The front of the robot's torso needs a cover. It bears no load but its own weight and knocks, and comes off forward for service. Origin: middle of the shoulder axis; x sideways, y rearward, z up.

Two side shells meet it at y = −22, with M3 clearance holes through 8 mm lugs at x = ±128, z = ±47.5, screwed from behind. Their outline there is about 332 wide, from z = −154 to 121.

Inside is a frame 100 wide and 120 high, whose front is at y = −56. Shoulder barrels leave it along x on flanges of 106 between x = 50 and 58, whose screw heads reach x = 63. They taper from 84 in diameter at the flange to 70 at x = 100, and should stay in view from the front. The neck, 68 wide, stands over the frame on a base whose top is at z = 68, between cheeks 84 wide over all that reach forward to y = −20 and up to z = 116, and tilts forward 60°. The arms turn past at x = ±181.

Visible and painted; 150 a year.

This is a large visible shell, and 150 a year are too few for a moulding tool. I print it in resin, then sand and paint it.

The body is faceted, with 7 mm radii on its creases and a 3 mm wall. Its front lies at y = −85, well ahead of the frame.

Each barrel lies in a pocket 79 mm high, open to the front, which leaves 4.5 mm above and below where the barrel is 70 mm thick. Towards the flange the pocket's walls are cut back round the thicker barrel, with 2.5 mm to spare. The pockets have walls of their own, so that nobody looks into the torso beside the barrel. At the pocket's round inner end that also takes the side shells' lining behind the barrel. As drawn, that lining starts only at x = 104, and a slit of up to 4.5 mm stays open above and below the barrel from x = 87 to 104. I therefore ask the side shells' designer to start it at x = 84 before the shells are made, with its mouth open forward at the full 79 mm, and to leave the cut round the thicker barrel where it is. If the mouth followed the pocket's round end, which is 69 mm high at x = 84, it would catch on the barrel, 72 mm thick there, as the side shells slide on from behind. This cover suits that lining: between x = 84 and 104 its pocket walls end 0.5 mm ahead of it, and hide its wider mouth from the front. A notch 76 mm wide from z = 69 upward lets the neck tilt forward with 4 mm on each side. The rims of pockets and notch are rounded to 3 mm.

Threads cut in resin would strip when the cover comes off for service. Four 11 mm bosses therefore hold glued M3 inserts, facing the side shells' lugs, and no screw shows from the front.

CAD program (CadQuery, mm):

```python
"""Chest."""

import math
import cadquery as cq

INSERT_LENGTH = {3: 5, 4: 6}
SHOULDER_Z = 1165
WALL = 3
NECK_Z = 1268
TORSO_EDGE, TORSO_SPLIT, TORSO_BACK = 7, -22, 160
TORSO_CORNERS = [(86, -85, 49), (86, -85, -91), (175, -15, 46), (175, -15, -40), (88, -30, -154), (150, -12, 88), (62, -12, 132),
                 (175, 30, 46), (175, 30, -40), (150, 25, 88), (62, 12, 132), (100, TORSO_BACK, 76), (112, TORSO_BACK, 40), (112, TORSO_BACK, -70), (88, TORSO_BACK, -154)]
POCKET_END, POCKET_H, NOTCH_W, NOTCH_FLOOR, RIM_BLEND = 64, 79, 76, 69, 3
BARREL_START = 50
BARREL_FLANGE_D = 106
BARREL_ROOT_D = 84
SHELL_JOINTS, BOSS_D = [(128, 47.5), (128, -47.5)], 11
LINING_START, SHELL_LUG = 104, 8  # from here outward this cover's pocket walls reach the split; the side shells' own lining is to start at x = 84
NECK_FORK_GAP = 35
NECK_FORK_T = 7
NECK_FORK_W = 40
NECK_FORK_R = 13
FAR = 400


def tan(angle):
    return math.tan(math.radians(angle))


def mirrored(half):
    """A whole outline from its right half."""
    return [*half, *((-p[0], *p[1:]) for p in reversed(half) if p[0])]


def block(x0, x1, y0, y1, z0, z1):
    return cq.Workplane("XY", origin=(x0, y0, z0)).box(x1 - x0, y1 - y0, z1 - z0, centered=False)


def facets(corners):
    """The planes (outward normal, distance) that bound these corners."""
    points, planes = [cq.Vector(*c) for c in corners], []
    for i, a in enumerate(points):
        for j, b in enumerate(points[i + 1:], i + 1):
            for c in points[j + 1:]:
                normal = (b - a).cross(c - a)
                if normal.Length <= 1:
                    continue
                for n in (normal.normalized(), normal.normalized() * -1):
                    if all((q - a).dot(n) < 1e-6 for q in points) and all(n.dot(m) < 1 - 1e-9 for m, _ in planes):
                        planes.append((n, a.dot(n)))
    return planes


def torso_skin(wall=0):
    """A faceted body with rounded creases; with a wall, the room inside it."""
    core = block(-FAR, FAR, -FAR, FAR, -FAR, FAR)
    for normal, distance in facets(mirrored(TORSO_CORNERS)):
        plane = cq.Plane(origin=normal * (distance - TORSO_EDGE), normal=normal)
        core = core.cut(cq.Workplane(plane).rect(4 * FAR, 4 * FAR).extrude(4 * FAR))
    shells = core.solids().shell(TORSO_EDGE - wall).shells().vals()
    outer = max(shells, key=lambda s: s.BoundingBox().DiagonalLength)
    return cq.Workplane(obj=cq.Solid.makeSolid(outer))


def pocket(grow=0, y=0):
    """A shoulder pocket, from the front."""
    h = POCKET_H / 2 + grow
    end, r = POCKET_END - grow, h - 0.1
    return (
        cq.Workplane("XZ", origin=(0, y, 0))
        .moveTo(FAR, -h)
        .lineTo(end + r, -h)
        .tangentArcPoint((end, r - h), relative=False)
        .lineTo(end, h - r)
        .tangentArcPoint((end + r, h), relative=False)
        .lineTo(FAR, h)
        .close()
    )


def notch(grow=0):
    """The neck notch, from the front."""
    w, floor, r = NOTCH_W / 2 + grow, NOTCH_FLOOR - grow, 11 + grow
    return (
        cq.Workplane("XZ")
        .moveTo(-w, FAR)
        .lineTo(-w, floor + r)
        .tangentArcPoint((r - w, floor), relative=False)
        .lineTo(w - r, floor)
        .tangentArcPoint((w, floor + r), relative=False)
        .lineTo(w, FAR)
        .close()
    )


def torso_shell(skin):
    """The right front of the hollow torso, with lined pocket and neck notch."""
    lining = POCKET_H / 2 + WALL
    bosses = (
        cq.Workplane("XZ", origin=(0, TORSO_SPLIT + SHELL_LUG, 0))
        .pushPoints(SHELL_JOINTS)
        .circle(BOSS_D / 2)
        .extrude(FAR)
    )
    room = (
        torso_skin(WALL)
        .cut(notch(WALL).extrude(FAR))
        .cut(pocket(WALL, TORSO_SPLIT - 0.5).extrude(FAR))
        .cut(block(LINING_START, FAR, -FAR, 0, -lining, lining))
        .cut(bosses)
    )
    barrel = (
        cq.Workplane("XY")
        .polyline([(BARREL_START - 2, 0), (BARREL_START - 2, BARREL_FLANGE_D / 2 + 2), (POCKET_END + 1, BARREL_FLANGE_D / 2 + 2),
                   (POCKET_END + 1, BARREL_ROOT_D / 2 + 1), (LINING_START - 20, POCKET_H / 2 - 0.5), (FAR, POCKET_H / 2 - 0.5), (FAR, 0)])
        .close()
        .revolve(360, (0, 0, 0), (1, 0, 0))
    )
    neck_fork = block(-FAR, NECK_FORK_GAP + NECK_FORK_T + 5, TORSO_SPLIT - 1, NECK_FORK_W / 2 + 3, 0, NECK_Z - SHOULDER_Z + NECK_FORK_R + 1)
    return (
        skin.intersect(block(0, FAR, -FAR, TORSO_SPLIT, -FAR, FAR))
        .cut(room)
        .cut(notch().extrude(FAR))
        .cut(pocket().extrude(FAR))
        .cut(barrel)
        .cut(neck_fork)
    )


def make_chest():
    skin = torso_skin()
    surface, rims = skin.shells().val(), [pocket().val(), notch().val()]

    def on_rim(q):
        return (
            q.y < TORSO_SPLIT - 0.1
            and any(rim.distance(cq.Vertex.makeVertex(q.x, 0, q.z)) < 0.01 for rim in rims)
            and surface.distance(cq.Vertex.makeVertex(q.x, q.y, q.z)) < 0.01
        )

    chest = (
        torso_shell(skin)
        .edges()
        .filter(lambda e: on_rim(e.positionAt(0.25)) and on_rim(e.positionAt(0.75)))
        .fillet(RIM_BLEND)
    )

    # Inserts are glued into resin
    r, depth = (3 + 1.2) / 2, INSERT_LENGTH[3] + 2
    drill = (
        cq.Workplane("XY", origin=(0, TORSO_SPLIT, 0))
        .polyline([(0, 0.5), (r, 0.5), (r, -depth), (0, -depth - r * tan(31))])
        .close()
        .revolve(360, (0, 0, 0), (0, 1, 0))
    )
    for x, z in SHELL_JOINTS:
        chest = chest.cut(drill.translate((x, 0, z)))
    return chest.mirror("YZ", union=True)


result = make_chest()
```
